Two upright sheet walls divide the generator set into bays. Each needs a cross member in the base to stand on; please design it.

Heights are from the ground. The base floor's upper face lies at 11.5 mm and the wall's foot must rest at 60 mm. The side rails' inner faces are 671 mm apart. The foot runs 36 mm back from the wall's front face. Its four 7 mm holes, for M6 bolts, lie 20 mm behind that face, at 150 and 230 mm to each side of the middle. The bolts go in from above, and nobody can reach underneath once the base is closed.

Along the set, stay within 40 mm of the bolt line. Allow 40 kg on a wall, doubled in the proof lift: 2 × 40 × 9.81 = 785 N. Rain can reach the floor, and leaves by holes in it both before and behind each wall. We need 800 a year, two per set.

The wall's foot has to be held 48.5 mm above the floor, across 671 mm between the rails, with bolts that are driven from above only.

I fold a channel from 2 mm S235, 60 mm wide and 48.5 mm high, open downward. Its two legs stand on the floor and are welded there, and its ends are welded to the rails. At 800 a year, laser and brake need no tooling.

Even if the floor gave no support and the whole 785 N stood at midspan, the moment would be 785 × 671 / 4 = 132 N m. Over a modulus of about 2,330 mm³ that is 57 MPa, against 235 MPa yield, so 2 mm is enough.

The bolt line runs along the middle of the top, so the 36 mm foot lies wholly on it. Four 8.7 mm holes take M6 clinch nuts. They stay captive inside the channel, where no spanner could reach. Powder coat goes on after welding, with plugs in the nuts' threads. It can't reach the inside of the closed channel, where rain may creep in under the legs, so cavity wax is sprayed in through the nuts before the walls are bolted on.

CAD program (OpenSCAD, mm):

```openscad
// Bulkhead member. The origin is the middle of its top face, 60 mm above the ground; x runs across the set.

$fn = 96;

HALF = 340;
T = 1.5;
BRACKET_T = 2;
BASE_X = HALF - T;
BASE_T = 3;
RELIEF = 10;
FLOOR = RELIEF + T;  // top of the floor
DECK = 60;           // top of the cross members
MEMBER_W = 60;
WALL_BOLT_X = [-230, -150, 150, 230];

t = BRACKET_T;
hole = 8.7;
eps = 0.01;

// Upright profile with its two top corners rounded.
module rounded_top(width, bottom, top, r) {
    hull() {
        for (side = [-1, 1])
            translate([side * (width / 2 - r), top - r])
                circle(r);
        translate([-width / 2, bottom])
            square([width, top - r - bottom]);
    }
}

// Folded channel, open at the bottom, with inside radius t.
module channel(length) {
    rotate([90, 0, 90])
        linear_extrude(height = length, center = true)
            difference() {
                rounded_top(MEMBER_W, FLOOR - DECK, 0, 2 * t);
                rounded_top(MEMBER_W - 2 * t, FLOOR - DECK - eps, -t, t);
            }
}

difference() {
    channel(2 * (BASE_X - BASE_T));
    for (x = WALL_BOLT_X)
        translate([x, 0, -t - eps])
            cylinder(d = hole, h = t + 2 * eps);
}
```
